The owner screws a hand pump into this socket, which passes its air to a hose. Datum: pump axis, z from the ground, x forward.

- Pump foot: collar radius 21.75 at z = 44, 21.87 at 58. Below it a right-handed trapezoidal thread, outer radius 21.6, root 20, pitch 5, from z = 29.9. Flat end at z = 28, sealed by a 28 x 2 O-ring. Under it hangs the outlet valve: a disc of radius 11, and a screw head down to z = 23.75.
- Housing round it: inner radius 24.0 at z = 58, 24.7 at 44, wider toward +x. Its screw bosses end at z = 25.2, at (26, ±18).
- Bottom plate: floor at z = 3; 2.9 mm screws come up at (0, ±17) and (-17, 0), seats at z = 4.8. A hole 16 mm across on the axis lets air out, and a finger in to the relief valve.
- Hose: 4 mm bore, leaving along +x at z = 23.2.
- Relief valve: M5 stud 8 mm long, on the axis from below, its shoulder at z = 13.
- 3.5 bar at most; sideways pulls on the pump.
- 50,000 a year; no unscrewing cores.

I make it one ABS moulding: a sleeve that stands on the floor and nests in the housing with 0.1 mm of room, so sideways pulls go into both. The bore tapers with the collar, 0.17 mm larger a side.

An unscrewing core is ruled out, so the thread is one turn in four lengths of 54°. Fingers of the core reach up through windows in the floor and form each length from below. The windows lie outside the seal, so air that gets past it escapes. At 3.5 bar the pump lifts with 0.35 × 800 = 280 N; four lengths, 78 mm together and 1.4 deep, carry that at 2.6 MPa.

The O-ring lies in a groove 1.55 mm deep, squeezed by 22%. Inside it a sump collects the air, with the relief valve's boss below and a duct to the barb; a side pin forms that passage. Three feet and two ears take the screws.

CAD program (FreeCAD, mm):

```python
"""Air socket. A sleeve for the pump's foot that nests in the housing and stands on the bottom plate, screwed to both"""

from math import atan2, cos, degrees, hypot, radians, sin, sqrt, tan
import FreeCAD as App
import Part
from FreeCAD import Vector

WALL = 2
DRAFT = 1
FINE_DRAFT = 0.6
PILOT = 2.3
CLEAR = 3.2
BOSS = 6
SHUT_OFF = 4  # the lean of faces where the mould's halves shut on each other
PUMP_X = -156.5
FLOOR = 3
CREST_Z, CROWN_R = 53, 480
STEP_X = -99
BAR_X = 146
HEAD_ROOM = 2.8  # a screw's head lies above the ground
TOWER_R = 25.5
FOOT_R = 22
FOOT_TOP = 72
SOCKET_TOP, SOCKET_PART, SOCKET_R, SUMP_R, SUMP_Z, FOOT_TIP, FOOT_FLOOR, FOOT_PLAY = 58, 23.2, 24.8, 11.8, 21, 28, 3, 0.17
THREAD_R = 21.6
THREAD_DEEP = 1.6
THREAD_FROM = 29.9
FOOT_PITCH = 5
NUT_ANGLES, NUT_SPAN = (135, 225, 315, 405), 54  # the socket's one turn of thread, in four lengths
SEAL_GROOVE = (13.35, 15.95, 1.55)
SOCKET_SCREWS, SOCKET_FEET, BARB_L = [(26, -18), (26, 18)], [(0, -17), (0, 17), (-17, 0)], 12
RELIEF_L = 8

ORIGIN, X_AXIS, Y_AXIS, Z_AXIS = Vector(0, 0, 0), Vector(1, 0, 0), Vector(0, 1, 0), Vector(0, 0, 1)


def polar(r, angle):
    return r * cos(radians(angle)), r * sin(radians(angle))


def slope(angle):
    return tan(radians(angle))


def top_z(x):
    return CREST_Z - CROWN_R + sqrt(CROWN_R**2 - x**2)


def boss_z(x):
    """Where a foot of the socket meets its seat in the bottom plate."""
    return HEAD_ROOM + WALL if x < STEP_X or x == BAR_X else round(top_z(x) - 12)


def rect(x0, x1, y0, y1):
    return [(x0, y0), (x1, y0), (x1, y1), (x0, y1)]


def fan(r1, a0, a1):
    """Corners of a wedge between two angles that covers the radii up to r1."""
    return [(0, 0)] + [polar(r1 * 1.3, a0 + (a1 - a0) * k / 4) for k in range(5)]


def outline(corners, inset=0, z=0):
    """A wire at z through corners (x, y) or (x, y, radius), set in by inset."""
    if sum(a[0] * b[1] - b[0] * a[1] for a, b in zip(corners, corners[1:] + corners[:1])) < 0:
        corners = corners[::-1]
    points, runs = [Vector(c[0], c[1], z) for c in corners], []
    for k, point in enumerate(points):
        before = (point - points[k - 1]).normalize()
        after = (points[(k + 1) % len(points)] - point).normalize()
        inward = Vector(-before.y - after.y, before.x + after.x, 0)
        bend = atan2(before.cross(after).z, before.dot(after))
        corner = point + inward * (inset / (1 + before.dot(after)))
        if len(corners[k]) < 3 or not corners[k][2]:
            runs.append([corner])
            continue
        radius = max(corners[k][2] - inset * (1 if bend > 0 else -1), 0.3)
        reach, bulge = radius * tan(abs(bend) / 2), radius / cos(bend / 2) - radius
        runs.append([corner - before * reach, corner + (after - before).normalize() * bulge, corner + after * reach])
    edges = []
    for run, following in zip(runs, runs[1:] + runs[:1]):
        if len(run) == 3:
            edges.append(Part.Arc(*run).toShape())
        edges.append(Part.makeLine(run[-1], following[0]))
    return Part.Wire(edges)


def block(corners, z0, z1, draft=DRAFT, inset=0):
    """An outline at z0, extruded to z1; it narrows on the way by the draft."""
    return Part.makeLoft([outline(corners, inset, z0), outline(corners, inset + abs(z1 - z0) * slope(draft), z1)], True, True)


def post(x, y, d, z0, z1, draft=0):
    """A round post or hole, d across at z0; it narrows toward z1 by the draft."""
    length, way = abs(z1 - z0), Vector(0, 0, 1 if z1 > z0 else -1)
    if draft:
        return Part.makeCone(d / 2, d / 2 - length * slope(draft), length, Vector(x, y, z0), way)
    return Part.makeCylinder(d / 2, length, Vector(x, y, z0), way)


def pilots(places, z0, z1):
    """Drafted holes for thread-forming screws, from their mouth at z0."""
    return [post(x, y, PILOT + 0.1, z0, z1, FINE_DRAFT) for x, y in places]


def spin(profile):
    """A profile of (r, z) or (r, z, radius), revolved about z."""
    face = Part.Face(outline(profile))
    face.rotate(ORIGIN, X_AXIS, 90)
    return face.revolve(ORIGIN, Z_AXIS, 360)


def barb(length, bore=4):
    """A tail for hose of that bore."""
    return spin([(0, 0), (0.55 * bore, 0), (0.55 * bore, length - bore), (0.6 * bore, length - bore), (bore / 2, length), (0, length)])


def rib(start, end, thick, z0, z1):
    """A straight rib between two places, that thick at z0 and thicker at its root z1."""
    run = Vector(*end) - Vector(*start)
    straight = block(rect(0, run.Length, -thick / 2, thick / 2), z0, z1, -FINE_DRAFT)
    return straight.rotated(ORIGIN, Z_AXIS, degrees(atan2(run.y, run.x))).translated(Vector(*start))


def core_finger(r0, r1, z0, tip, span, angle):
    """Window for a finger of a mould's core, r0 and span at its tip; inner side and ends lean, as they shut on the cavity."""
    grow = (tip - z0) * slope(SHUT_OFF)
    wedge = block(fan(r1, angle - span / 2, angle + span / 2), z0, tip, SHUT_OFF, -grow)
    return wedge.common(spin([(r0 - grow, z0), (r1, z0), (r1 - (tip - z0) * slope(FINE_DRAFT), tip), (r0, tip)]))


def foot_r(z):
    """The foot's collar and the socket's bore taper alike."""
    return FOOT_R - (FOOT_TOP - z) * slope(0.52)


def thread_z(angle):
    return THREAD_FROM + FOOT_PITCH * angle / 360


def thread_rib(root, crest, angle, span, lift=0):
    """A length of the socket's thread, to suit the pump's: trapezoidal and right-handed, with 0.3 of play between the flanks."""
    def half(r):
        return FOOT_PITCH / 4 - 0.075 + (r - THREAD_R + THREAD_DEEP / 2) * slope(15)

    section = outline([(root, -half(root)), (crest, -half(crest)), (crest, half(crest)), (root, half(root))])
    section.rotate(ORIGIN, X_AXIS, 90)
    path = Part.Wire(Part.makeHelix(FOOT_PITCH, FOOT_PITCH * span / 360, THREAD_R).Edges)
    thread = path.makePipeShell([section], True, True)
    return thread.rotated(ORIGIN, Z_AXIS, angle).translated(Vector(0, 0, thread_z(angle) + lift))


SOCKET_BARB = App.Placement(Vector(SOCKET_R - 1, 0, SOCKET_PART), App.Rotation(Y_AXIS, 90)).toMatrix()
SOCKET_UNDER, SOCKET_SKIRT = FOOT_TIP - FOOT_FLOOR, FOOT_R + 0.05
RELIEF_Z = SUMP_Z - RELIEF_L
NUT_LIFT = FOOT_PITCH / 2 - 0.13


def socket_bore():
    """The foot's room, the groove for its face seal, and the sump under it."""
    (inner, outer, deep), mouth = SEAL_GROOVE, foot_r(SOCKET_TOP) + FOOT_PLAY
    return [(0, SUMP_Z), (SUMP_R - 0.15, SUMP_Z, 1), (SUMP_R, FOOT_TIP), (inner, FOOT_TIP), (inner, FOOT_TIP - deep), (outer, FOOT_TIP - deep), (outer, FOOT_TIP),
            (foot_r(FOOT_TIP) + FOOT_PLAY, FOOT_TIP), (mouth, SOCKET_TOP - 0.6), (mouth + 0.5, SOCKET_TOP), (0, SOCKET_TOP)]


def socket_windows():
    """Outside the seal, under each length of thread: the mould forms it through them, and air let past the seal leaves by them."""
    return [core_finger(THREAD_R - THREAD_DEEP, SOCKET_SKIRT - 0.03, SOCKET_UNDER, thread_z(angle) + NUT_LIFT, NUT_SPAN + 1.5, angle) for angle in NUT_ANGLES]


sump = SUMP_Z - 2.5
socket = spin([(0, SOCKET_TOP), (TOWER_R - WALL + 0.4, SOCKET_TOP), (SOCKET_R - 0.2, SOCKET_TOP - 14), (SOCKET_R, SOCKET_PART), (SOCKET_R - 0.2, FLOOR), (SOCKET_SKIRT + 0.25, FLOOR),
               (SOCKET_SKIRT, SOCKET_UNDER), (SUMP_R + 2.3, SOCKET_UNDER), (SUMP_R + 2.1, sump, 2), (0, sump)])
socket = socket.fuse([post(x, y, BOSS, boss_z(PUMP_X), SOCKET_UNDER, -FINE_DRAFT) for x, y in SOCKET_FEET])
for x, y in SOCKET_FEET:
    socket = socket.fuse(rib((x, y), (x * 1.35, y * 1.35), 1.6, boss_z(PUMP_X) + 1.5, SOCKET_UNDER))
socket = socket.removeSplitter().cut(pilots(SOCKET_FEET, boss_z(PUMP_X), sump))
for x, y in SOCKET_SCREWS:
    reach = hypot(x, y) + 3.8
    ear = block([(SOCKET_R - 2, -3.8), (reach, -3.8, 3.6), (reach, 3.8, 3.6), (SOCKET_R - 2, 3.8)], SOCKET_PART, SOCKET_PART + WALL, 0)
    socket = socket.fuse(ear.rotated(ORIGIN, Z_AXIS, degrees(atan2(y, x))))
socket = socket.cut([post(x, y, CLEAR, SOCKET_PART, SOCKET_PART + WALL) for x, y in SOCKET_SCREWS])
# Duct and barb for the hose, and the boss for the relief valve
duct = block([(-2.2, -3), (3, -3, 2.9), (3, 3, 2.9), (-2.2, 3)], SUMP_R + 2 - SOCKET_R, 0, 0)
socket = socket.fuse(duct.transformed(SOCKET_BARB))
socket = socket.fuse(barb(BARB_L + 1).transformed(SOCKET_BARB))
socket = socket.fuse(post(0, 0, 10, RELIEF_Z, SUMP_Z - 2, -DRAFT)).removeSplitter()
socket = socket.cut(spin(socket_bore()))
socket = socket.cut(post(0, 0, 2.6, BARB_L + 1, SUMP_R - SOCKET_R, FINE_DRAFT).transformed(SOCKET_BARB))
socket = socket.cut(post(0, 0, 4.1, RELIEF_Z, SUMP_Z, FINE_DRAFT))
socket = socket.cut(socket_windows())
for angle in NUT_ANGLES:
    socket = socket.fuse(thread_rib(FOOT_R + 0.5, THREAD_R - THREAD_DEEP + 0.2, angle - NUT_SPAN / 2, NUT_SPAN, NUT_LIFT))

result = socket.removeSplitter()
Part.show(result)
```
